A tractor's front axle rocks on a fore-and-aft pin 354 mm above the ground, between two upright plates whose inner faces stand 256 mm apart, under a body plate at 640 mm. We need a piece for each side, 50 a year, that joins those uprights into a stiff pedestal and stops the axle at 8° of swing, touching it 100 mm from the pin. The axle is a beam 60 mm wide whose top lies 50 mm above the pin, and with all the front weight on one wheel it pushes up with about 23 kN, outdoors and in mud.

One plate can do both jobs: welded between the uprights and under the body, two of them close the pedestal into a box, and their lower edges are the stops. I cut it from 12 mm S355 by laser, with no bends or machining.

At 8° the beam's top, 100 mm out, has risen to 354 + (50 + 100 sin 8°) / cos 8° = 418.5 mm, so the lower edge lies there. The plate is 256 mm wide and 221.5 mm high.

A 170 × 110 mm window with 30 mm corners leaves an 81.5 mm deep strip below it. Taken as simply supported, that strip sees 23,000 × 256 / 4 over 13,300 mm³, or 111 MPa, well under yield. Tumbling takes off the burrs before the pedestal is welded and coated.

The model, in FreeCAD:

```python
"""Swing stop, drawn lying flat: x runs fore and aft from midway between the uprights, y is the height above the ground, and z the thickness."""

import math
import FreeCAD as App
import Part
from FreeCAD import Vector


def sin(degrees):
    return math.sin(math.radians(degrees))


def cos(degrees):
    return math.cos(math.radians(degrees))


SHELF_Z = 640
END_GAP = 3
AXLE_BUSH_FLANGE = 5
KINGPIN_SLEEVE_L = 120
BOSS_L = 240
KNUCKLE_TOP = 286
THRUST_T = 3
KINGPIN_SLEEVE_Z = KNUCKLE_TOP + THRUST_T + AXLE_BUSH_FLANGE
AXLE_Z = KINGPIN_SLEEVE_Z + KINGPIN_SLEEVE_L / 2
AXLE_H = 100
CHEEK_T = 12
SWING = 8
SWING_STOP_X = 100
CHEEK_Y = BOSS_L / 2 + AXLE_BUSH_FLANGE + END_GAP
SWING_STOP_Z = AXLE_Z + (AXLE_H / 2 + SWING_STOP_X * sin(SWING)) / cos(SWING)


def window(centre, width, height, r):
    x, y = centre
    box = Part.makeBox(width, height, CHEEK_T, Vector(x - width / 2, y - height / 2, 0))
    return box.makeFillet(r, [e for e in box.Edges if e.BoundBox.ZLength > CHEEK_T / 2])


stop = Part.makeBox(2 * CHEEK_Y, SHELF_Z - SWING_STOP_Z, CHEEK_T, Vector(-CHEEK_Y, SWING_STOP_Z, 0))
stop = stop.cut(window((0, SHELF_Z - 85), 170, 110, 30))

result = stop
Part.show(result)
```
